A belt conveyor for 20 kg boxes stands on two side rails; this is the one nearer the robot's rear.

Datum: deck top (z = 0), mid-length (y = 0), and the outer face, beside which the pulleys run.

- Deck: M6 screws from below at y = ±207 and ±290; open between y = ±190.
- Drive shaft at y = 317.5, z = 43.7, in a 12 x 28 x 8 bearing put in from the outer face and held there. Belts pull it toward the idler.
- Idler axle at y = -317.5, same height: a 10 mm tenon through the rail, clamped by a nut. It needs 10 mm of travel along y, drawn by an M4 screw from the near end.
- Four 20 mm square cross members at y = -250, 0, 200 and 364, tops at z = 63, held by M5 screws from above.
- A floor sheet lies on top. Walls stand at y = ±378.5.
- 200 a year.

Bearing, idler and cross members must line up, so I cut them all in one piece: a 6061 flat bar, 754 x 63 x 12 mm, milled from the outer face and the top.

The thickness follows from the bearing: 8 mm of seat plus a 4 mm shoulder with a 24 mm bore. Two M4 threads beside the seat take washers that keep the outer ring in. The same 12 mm leaves 3 mm on each side of the M6 threads for the deck.

The idler's slot is 20.1 x 10.1 mm, which gives the tenon its 10 mm of travel. A 4.5 mm hole from the end guides the jack screw, and a notch sinks its head, since the wall is only 1.5 mm away.

The cross members lie in notches 20 mm deep, so their tops are flush with the rail and the floor sheet lies flat. Under a notch 43 mm of height remains. Half a box, 100 N, at the middle of the 380 mm opening gives about 4 MPa there, beside the M5 thread.

The part in build123d (millimetres):

```python
"""Rear conveyor rail."""

from build123d import *

BOTH = (-1, 1)
X, Y, Z = Vector(1, 0, 0), Vector(0, 1, 0), Vector(0, 0, 1)
PITCH = {3: 0.5, 4: 0.7, 5: 0.8, 6: 1, 8: 1.25}
TAP_DRILL = {3: 2.5, 4: 3.3, 5: 4.2, 6: 5, 8: 6.8}
CLEAR = {3: 3.4, 4: 4.5, 5: 5.5, 6: 6.6, 8: 9}
DECK_Z, DECK_T = 737, 6
DECK_TOP = DECK_Z + DECK_T
SILL_Z = 808
BELT_TOP = SILL_Z + 9
BELT_T = 3.2
PULLEY_D = 54.2
PULLEY_Y = 317.5
SHAFT_Z = BELT_TOP - BELT_T - PULLEY_D / 2
BEARING_W = 8
BEARING_SEAT = 27.98
BEARING_SHOULDER = 24
BEARING_KEEPER = 18.5
IDLER_SLOT = (20.1, 10.1)
RAIL_T = 12
RAIL_Y = 377
RAIL_SCREW_Y = (-290, -207, 207, 290)
JACK_SINK = 8
MEMBER = 20
MEMBER_Y = (-250, 0, 200, 364)
FLOOR_T = 2
RAIL_H = SILL_Z - FLOOR_T - DECK_TOP


def on(point, up, across=None):
    """A place at point whose z axis is up."""
    return Location(Plane(origin=point, z_dir=up, x_dir=across))


def block(xs, ys, zs, mode=Mode.ADD):
    """A box between two values on each axis; a single number reaches that far both ways."""
    spans = [v if isinstance(v, tuple) else (-v, v) for v in (xs, ys, zs)]
    with Locations(tuple((a + b) / 2 for a, b in spans)):
        Box(*(abs(b - a) for a, b in spans), mode=mode)


def cut(xs, ys, zs):
    block(xs, ys, zs, Mode.SUBTRACT)


def rods(points, way, d, length, mode=Mode.ADD):
    with Locations(*[on(p, way) for p in points]):
        Cylinder(d / 2, length, align=(Align.CENTER, Align.CENTER, Align.MIN), mode=mode)


def holes(points, way, d, depth):
    rods(points, way, d, depth, Mode.SUBTRACT)


def blind_threads(points, way, d, depth):
    """Tapped to depth, and drilled three pitches deeper."""
    holes(points, way, d, depth)
    holes(points, way, TAP_DRILL[d], depth + 3 * PITCH[d])


def rounded(xs, ys, r):
    """A rectangle with round corners, given as for block."""
    (x0, x1), (y0, y1) = [v if isinstance(v, tuple) else (-v, v) for v in (xs, ys)]
    with BuildSketch(mode=Mode.PRIVATE) as outline:
        with Locations(((x0 + x1) / 2, (y0 + y1) / 2)):
            RectangleRounded(abs(x1 - x0), abs(y1 - y0), r)
    return outline.sketch


def along_x(outline, x0, x1, mode=Mode.ADD):
    """An outline in y and z, from x0 to x1."""
    extrude(Plane.YZ.offset(x0) * outline, amount=x1 - x0, dir=X, mode=mode)


def jack_notch():
    """Room for the jack screw's head."""
    shaft = SHAFT_Z - DECK_TOP
    return rounded((-RAIL_Y - 4, JACK_SINK - RAIL_Y), (shaft - 7.5, shaft + 7.5), 3.5)


def member_notch(y):
    """Both sides of a cross member's seat; the last one is open to the rail's end."""
    half = MEMBER / 2 + 0.2
    return (y - half, RAIL_Y if y == MEMBER_Y[-1] else y + half)


def make_front_conveyor_rail():
    """Its outer face is x = 0, and it stands on z = 0."""
    shaft, seat, middle = SHAFT_Z - DECK_TOP, RAIL_H - MEMBER, RAIL_T / 2
    with BuildPart() as rail:
        block((0, RAIL_T), RAIL_Y, (0, RAIL_H))
        holes([(0, PULLEY_Y, shaft)], X, BEARING_SEAT, BEARING_W)
        chamfer(rail.edges().filter_by(GeomType.CIRCLE).sort_by(Axis.X)[0], 0.5)
        holes([(0, PULLEY_Y, shaft)], X, BEARING_SHOULDER, RAIL_T)
        holes([(0, PULLEY_Y + s * BEARING_KEEPER, shaft) for s in BOTH], X, 4, RAIL_T)
        with BuildSketch(Plane.YZ):
            with Locations((-PULLEY_Y, shaft)):
                SlotOverall(*IDLER_SLOT)  # the idler's travel
        extrude(amount=RAIL_T, mode=Mode.SUBTRACT)
        for y in MEMBER_Y:
            cut((0, RAIL_T), member_notch(y), (seat, RAIL_H))
        holes([(middle, -RAIL_Y, shaft)], Y, CLEAR[4], RAIL_Y - PULLEY_Y)  # jack screw
        along_x(jack_notch(), 0, RAIL_T, Mode.SUBTRACT)
        blind_threads([(middle, y, 0) for y in RAIL_SCREW_Y], Z, 6, 13)
        blind_threads([(middle, y, seat) for y in MEMBER_Y], -Z, 5, 13)
    return rail.part


front = make_front_conveyor_rail()
with BuildPart() as rail:
    mirror(front, about=Plane.YZ)

result = rail.part
```
